- Cushions a lid where it comes down on a plastic case, and sets the gap between them.
- The lid has a post above each contact point. With the lid shut, the post's flat end is 4 mm above the case.
- The post is 8.5 mm across, with a hole 4.6 mm in diameter for the first 8.5 mm, then 4.2 mm and tapering slightly narrower.
- About 5 N rests on each while the lid is pressed shut.
- It must stay in the post when the lid is opened, and be replaceable without tools.
- Warm surroundings, wiped with 70% ethanol.
- Two per lid, 3,000 a year.

Silicone stays soft when warm and withstands ethanol, and it can be moulded with its own fastening. The part is a round foot with a stem, pressed from a weighed charge.

The foot is 4 mm high to fill the gap, and 14 mm across, wider than the post, so the post's edge never meets the case. Its lower edge has a 1.2 mm radius. A dish 0.6 mm deep leaves a contact ring of about 42 mm², so 5 N makes only 0.12 MPa and leaves little mark.

The stem is 5 mm in a 4.6 mm hole, and a barb half way up swells to 5.4 mm. Both grip by squeeze, so no glue is needed and a worn bumper pulls out by hand. The stem is 8 mm long, but silicone keeps its volume, so in the hole it grows to 8 × (5 / 4.6)² = 9.5 mm and runs about 1 mm past the step at 8.5 mm. A chamfer brings the tip down to 3.4 mm. It starts the stem and leads it into the 4.2 mm part, so the foot can still seat on the post.

CAD program (FreeCAD, mm):

```python
"""Bumper."""

import math
import FreeCAD as App
import Part
from FreeCAD import Vector

BUMPER_D = 14
BUMPER_H = 4
STEM_D = 5


def tan(angle):
    return math.tan(math.radians(angle))


def pin(d, z0, z1, draft=0.0):
    """An upright round of diameter d at z0 that widens toward z1 by draft."""
    foot = Vector(0, 0, z0)
    height = z1 - z0
    if draft:
        return Part.makeCone(d / 2, d / 2 + height * tan(draft), height, foot)
    return Part.makeCylinder(d / 2, height, foot)


bumper = Part.makeCylinder(BUMPER_D / 2, BUMPER_H)
bottom = [e for e in bumper.Edges if e.CenterOfMass.z < 0.01]
bumper = bumper.makeFillet(1.2, bottom)
bumper = bumper.cut(pin(BUMPER_D - 5, 0, 0.6, -30))
bumper = bumper.fuse(pin(STEM_D, BUMPER_H, BUMPER_H + 8)).removeSplitter()
top = [e for e in bumper.Edges if e.CenterOfMass.z > BUMPER_H + 8 - 0.01]
bumper = bumper.makeChamfer(0.8, top)
bumper = bumper.fuse(pin(STEM_D + 0.4, BUMPER_H + 4, BUMPER_H + 6, -8))  # barb

result = bumper.removeSplitter()
Part.show(result)
```
